The fitter should be able to look at a fuse link without taking off its cover, so the cover has an opening that this part closes. The opening is 23 x 35 mm in a 2 mm polycarbonate wall; behind the wall, the cover is 31 mm wide inside and the fuse body comes within 3.7 mm of the wall's inner face. Live metal at 690 V lies behind, so a finger must not get through, and nothing should stand proud of the front where it would be scratched or knocked. Production is 90,000 a year.

This is a clear pane that must stay put in a polycarbonate cover. Moulding it in polycarbonate too lets the two be welded, with no glue or clips in view.

The pane goes in from behind. It measures 22.7 x 34.7 mm, so it has 0.15 mm of play on each side of the opening, and its face stops 0.4 mm below the cover's front, out of the way of knocks.

At top and bottom a flange reaches 3 mm further behind the wall and gives the weld its area. The flange is 1.4 mm thick, which leaves 2.3 mm to the fuse body. The mould is gated on it, where the cover hides the mark.

The weld is ultrasonic, and the front face of the flange has a ridge at top and bottom that starts the melt: flat on flat welds weakly and unevenly, and only the weld keeps a finger from pushing the pane in. Each ridge is 0.5 mm high with a 60 degree point and 20 mm long, along the middle of the strip that lies against the wall. The strip is 2.85 mm wide, and the ridge melts down to a film less than 0.05 mm thick on it, so the pane still ends up where it is drawn.

Pane and flange together are 3 mm deep. A 1.5 mm recess in the back brings the clear area down to 1.5 mm, close to the thickness of the flange, so the pane cools evenly and does not sink or distort the view.

CAD program (build123d, mm):

```python
"""Window. X to the right, Y up, Z to the front; the origin is 79 mm behind the cover's front face, level with the middle of the opening."""

from build123d import *

WALL = 2
DRAFT = 0.6
FRONT = 79
WINDOW_W = 23
WINDOW_H = 35
RIDGE_H = 0.5
RIDGE_W = 0.58  # gives a 60 degree point
RIDGE_L = 20


def outline(points):
    """A polygon; a third number rounds that corner."""
    with BuildSketch() as sketch:
        with BuildLine():
            Polyline([p[:2] for p in points], close=True)
        make_face()
        for x, y, r in (p for p in points if len(p) == 3):
            fillet(sketch.vertices().sort_by_distance((x, y, 0))[0], r)
    return sketch.sketch


def rect(x0, x1, y0, y1, *r):
    return outline([(x0, y0, *r), (x1, y0, *r), (x1, y1, *r), (x0, y1, *r)])


def pad(sketch, start, end, plane=Plane.XY, draft=DRAFT, mode=Mode.ADD):
    """Extrudes a sketch between two levels of a plane, narrowing by the draft."""
    base, way = plane.offset(start), plane.z_dir * (end - start)
    for face in sketch.faces():
        body = Solid.extrude(base * face, way)
        sides = [f for f in body.faces() if abs(f.normal_at().dot(base.z_dir)) < 0.5]
        add(body.draft(sides, Plane(base.origin, z_dir=way), draft) if draft else body, mode=mode)


def pocket(sketch, start, end, plane=Plane.XY, draft=DRAFT):
    pad(sketch, start, end, plane, draft, Mode.SUBTRACT)


w, h, inside = WINDOW_W / 2 - 0.15, WINDOW_H / 2 - 0.15, FRONT - WALL
with BuildPart() as window:
    pad(rect(-w, w, -h - 3, h + 3, 0.5), inside - 1.4, inside, draft=0)
    pad(rect(-w, w, -h, h, 0.5), inside, FRONT - 0.4, draft=1)
    # Ridges that start the weld, midway between the edge of the opening and the end of the flange; they melt into the joint
    for way in (1, -1):
        y = way * (WINDOW_H / 2 + h + 3) / 2
        pad(outline([(y - RIDGE_W / 2, inside), (y + RIDGE_W / 2, inside), (y, inside + RIDGE_H)]), -RIDGE_L / 2, RIDGE_L / 2, Plane.YZ, 0)
    pocket(rect(-w + 1.5, w - 1.5, -h + 1.5, h - 1.5, 0.5), inside - 1.4, inside + 0.1, draft=3)

result = window.part
```
